We need 600 soft grip pads a year for the fingertips of a prosthetic hand that picks up cutlery, food and objects of 0.5 kg. The pad sits on a flat face of the nylon fingertip. That face lies 0.9 mm behind the tip's centre line and starts 8 mm from the bend in the finger; the whole tip should end about 22 mm from the bend and be no more than 13 mm wide. Behind the face the nylon is 3.8 mm deep at 11 mm from the bend and 3.4 mm at 16 mm, and may be recessed to suit the pad. Each pad presses with up to 15 N and is dragged sideways as things slip. It meets grease and kitchen soap.

Grip, grease and food point to a food-grade nitrile rubber of about 50 Shore A. One simple two-part press mould serves all 600, since the flat back gives a plain parting face.

The pad covers the whole palm side of the tip from 8 mm outward. It is 12 mm wide and 5.6 mm thick at 11 mm, so it gives round an edge, and thins to a rounded end at 22 mm. Its inner end slopes back slightly.

Sideways drag would peel a plain bonded face, so two pegs at 11 and 16 mm locate the pad and back up the adhesive. Each has a 2.2 mm neck and a barb 3.1 mm across, soft enough to pull out of the mould. They are 2.1 mm long, which leaves more than 1 mm of nylon behind them.

CAD program (CadQuery, mm):

```python
"""Finger pad."""

import math
import cadquery as cq

TIP_L = 22
TIP_SKIN = [(0, 5.45, 5.3, 2.4), (6, 5.6, 4.9, 2.3), (11, 6, 4.7, 2.2), (16, 5.6, 4.3, 2.2), (19.5, 4.3, 3.3, 2.1), (21.3, 2.7, 2, 2), (TIP_L, 1, 0.7, 2)]
PAD_FROM, PAD_FACE, PEGS = 8, 0.9, (11, 16)
PEG_D, PEG_NECK, PEG_BARB, PEG_L = 2.2, 1, 0.45, 2.1


def circle_of(radius, count, start=0):
    return [(radius * math.cos(a), radius * math.sin(a)) for a in (math.radians(start + 360 * k / count) for k in range(count))]


def even(rows, count):
    """Rows at even steps, on curves that pass through the given ones and never overshoot them."""
    steps = [math.hypot(b[0] - a[0], max(abs(v - u) for u, v in zip(a[1:3], b[1:3]))) for a, b in zip(rows, rows[1:])]
    rates = [[(v - u) / h for u, v in zip(a, b)] for a, b, h in zip(rows, rows[1:], steps)]
    slopes = [rates[0], *([2 * p * q / (p + q) if p * q > 0 else 0 for p, q in zip(a, b)] for a, b in zip(rates, rates[1:])), rates[-1]]
    out = []
    for i in range(count):
        s, k = i * sum(steps) / (count - 1), 0
        while k < len(steps) - 1 and s > steps[k]:
            s, k = s - steps[k], k + 1
        t, h = s / steps[k], steps[k]
        out.append([(1 + 2 * t) * (1 - t) ** 2 * a + t * (1 - t) ** 2 * h * p + t * t * (3 - 2 * t) * b + t * t * (t - 1) * h * q for a, b, p, q in zip(rows[k], rows[k + 1], slopes[k], slopes[k + 1])])
    return out


def section(along, w, d, n, count=24):
    """A smooth closed outline; a fullness of 2 is an ellipse, 3 is nearer a square."""
    points = []
    for c, s in circle_of(1, count, 60):
        r = (abs(c) ** n + abs(s) ** n) ** (-1 / n)
        points.append(cq.Vector(w * r * c, d * r * s, along))
    edge = cq.Edge.makeSpline(points, periodic=True, parameters=list(range(count + 1)))
    return cq.Wire.assembleEdges([edge])


def skin(rows, count=20):
    return cq.Workplane(obj=cq.Solid.makeLoft([section(*row) for row in even(rows, count)]))


def pad_zone(face, start):
    """What a grip pad takes of a digit's tip: all on the palm side of y = face, from start outward."""
    return (
        cq.Workplane("YZ")
        .polyline([(face, start), (face, start + 30), (face - 12, start + 30), (face - 12, start + 1.5)])
        .close()
        .extrude(10, both=True)
    )


def peg(face, z):
    """One of a pad's barbed pegs."""
    r, barb = PEG_D / 2, PEG_D / 2 + PEG_BARB
    return (
        cq.Workplane("XY", origin=(0, face, z))
        .polyline([(0, -0.5), (r, -0.5), (r, PEG_NECK), (barb, PEG_NECK), (barb, PEG_NECK + 0.3), (r - 0.2, PEG_L), (0, PEG_L)])
        .close()
        .revolve(360, (0, 0, 0), (0, 1, 0))
    )


pad = skin(TIP_SKIN, 16).intersect(pad_zone(PAD_FACE, PAD_FROM))
for z in PEGS:
    pad = pad.union(peg(PAD_FACE, z))

result = pad
```
